Each side of a robot's head has a lit ear: a soft ring of light round a solid cap. This part spreads the light and joins the pieces. It stands on a flat, round seat, 82 mm across, in the 3 mm head shell. On the seat's middle lies a lamp board, 42 mm across and 1.6 mm thick. Board and seat share two 2.5 mm holes 20 mm apart, reached only from inside the head.

The cap, 52 mm across, sits 15 mm above the seat on a spigot 45.6 mm across and 2 mm deep. No fastening may show, and the board must not rattle. The only loads are hands and handling; 400 a year.

Unpainted nylon powder glows by itself when lit from behind, so the printed part needs neither a diffusing film nor a finish.

A cone joins the two given circles, from 82 mm at the seat to 54 mm under the cap. Its wall is about 2.2 mm, nearly even, so the light is even too. At the top a lip leaves a 46 mm opening, which centres the cap's spigot with 0.2 mm of play for glue.

The screws can come only from inside, so the part has to reach down to them. A bar, 10 mm wide and 2.7 mm thick, crosses the cone just under the cap, where most of its shadow is hidden. From it two 6 mm posts come down to 0.4 mm above the board's face. A 9.5 mm tapping screw passes shell and board and has nearly 5 mm left to grip once the post is down. Tightening it draws cone and board down together, so that one pair of screws holds everything and none shows.

Without that gap, the screws wouldn't surely hold the cone. A board 0.16 mm too thick, which the usual 10% allows, and posts printed 0.2 mm too long would stop the posts first and leave the rim 0.36 mm off the seat, with nothing to press it down. So the posts end 0.4 mm above the board, 2 mm above the seat. The screws bend the thin bar down by that gap, and press both board and rim home.

The model, in build123d:

```python
"""Ear diffuser. A cone of light round the cap; screws from inside the head draw its posts down on the lamp board."""

import math
from build123d import *

EAR_X = 118
EAR_D = 82
EAR_TIP_X = 133
EAR_CAP_D = 52
RING_SCREWS = 20
BOARD_T = 1.6
POST_GAP = 0.4  # the screws bend the bar down by this, so that the rim is pressed on its seat too
CUT = Mode.SUBTRACT


def sin(angle):
    return math.sin(math.radians(angle))


def cos(angle):
    return math.cos(math.radians(angle))


def circle(d, count, start=0):
    return [(d / 2 * cos(start + 360 * k / count), d / 2 * sin(start + 360 * k / count)) for k in range(count)]


def shape(plane, radius, *corners):
    """A closed outline with rounded corners."""
    with BuildSketch(plane) as s:
        with BuildLine():
            FilletPolyline(*corners, radius=radius, close=True) if radius else Polyline(*corners, close=True)
        make_face()
    return s.sketch


def turned(*corners):
    """A solid of revolution about z from (radius, z) corners."""
    with BuildPart() as p:
        revolve(shape(Plane.XZ, 0, *corners), Axis.Z)
    return p.part


def block(x0, x1, y0, y1, z0, z1):
    return Solid.make_box(x1 - x0, y1 - y0, z1 - z0, Plane((x0, y0, z0)))


def rod(d, start, way, length):
    return Solid.make_cylinder(d / 2, length, Plane(start, z_dir=way))


r, tip, h = EAR_D / 2, EAR_CAP_D / 2, EAR_TIP_X - EAR_X
cone = [(r, 0), (r, 1.5), (tip + 1, h)]
with BuildPart() as p:
    add(turned(*cone, (tip - 3, h), (tip - 3, h - 2), (tip, h - 2), (r - 2.5, 0.8), (r - 2.5, 0)))
    add(block(-r, r, -5, 5, h - 5, h - 2.3) & turned((0, 0), (r - 1, 0), (r - 1, 1), (tip, h - 0.5), (0, h - 0.5)))
    for x, y in circle(RING_SCREWS, 2):
        add(rod(6, (x, y, BOARD_T + POST_GAP), (0, 0, 1), h - 4 - BOARD_T - POST_GAP))
        add(rod(1.7, (x, y, BOARD_T), (0, 0, 1), 7), mode=CUT)

result = p.part
```
